A 25 W suction fan at 30,000 rpm blows out of a short snout inside a household robot, and it whines. We want something on the snout's end that takes the edge off the noise and lets the air through.

The end face is flat, 20 wide and 26 high. The opening in it is 17 wide and 16.5 high, central in width, with its lower edge 1.5 above the bottom of the face. The robot's curved outer wall, with exhaust slots, faces the snout. It is 7 mm away at one side edge and 24 mm at the other.

The air has passed a fine filter, and is warm and dry. The part must stay put for the robot's life and must not shed crumbs. Quantity: 100,000 a year.

Open-cell foam passes air and damps sound, and a piece glued across the opening needs no holder. It has to be polyether polyurethane: the polyester kind crumbles within some years from the moisture in room air.

It is 20 wide, the full width of the face, which leaves a land of 1.5 mm at each side for the adhesive. At 22 high it overlaps the opening by 1.5 below and 4 above, where most of the glue holds.

The thickness is 4 mm. That leaves 3 mm to the outer wall at the tight side, so the air can still spread to all the slots. A piece of 7 mm would touch the wall there.

The outline is a plain rectangle with 1 mm corners, cut from sheet with a steel-rule die. Noise and pressure loss both depend on the foam's pore size, and have to be tested together on the fan.

The model, in build123d:

```python
"""Muffler. The origin is the middle of its glued face, 11 above the bottom of the snout's end face; z points away from the snout."""

from build123d import *

DRAFT = 1


def slab(x0, x1, y0, y1, r=0, inset=0):
    with BuildSketch() as sketch:
        with Locations(((x0 + x1) / 2, (y0 + y1) / 2)):
            size = (abs(x1 - x0) - 2 * inset, abs(y1 - y0) - 2 * inset)
            RectangleRounded(*size, r - inset) if r > max(inset, 0) else Rectangle(*size)
    return sketch.sketch


def pad(sketch, z0, z1, draft=DRAFT, on=Plane.XY, mode=Mode.ADD):
    """Extrudes the sketch from z0, where it has its size, to z1, narrowing by the draft."""
    solids = []
    for face in sketch.faces():
        solid = extrude(face, amount=abs(z1 - z0), dir=(0, 0, 1), mode=Mode.PRIVATE).solid()
        if draft:
            solid = solid.draft([f for f in solid.faces() if abs(f.normal_at().Z) < 0.5], Plane.XY, draft)
        solids.append(on.offset(z0) * (solid if z1 > z0 else solid.mirror(Plane.XY)))
    if mode != Mode.PRIVATE:
        add(solids, mode=mode)
    return Part(solids)


MUFFLER = (20, 22, 4)

with BuildPart() as foam:
    pad(slab(-MUFFLER[0] / 2, MUFFLER[0] / 2, -MUFFLER[1] / 2, MUFFLER[1] / 2, 1), 0, MUFFLER[2], 0)

result = foam.part
```
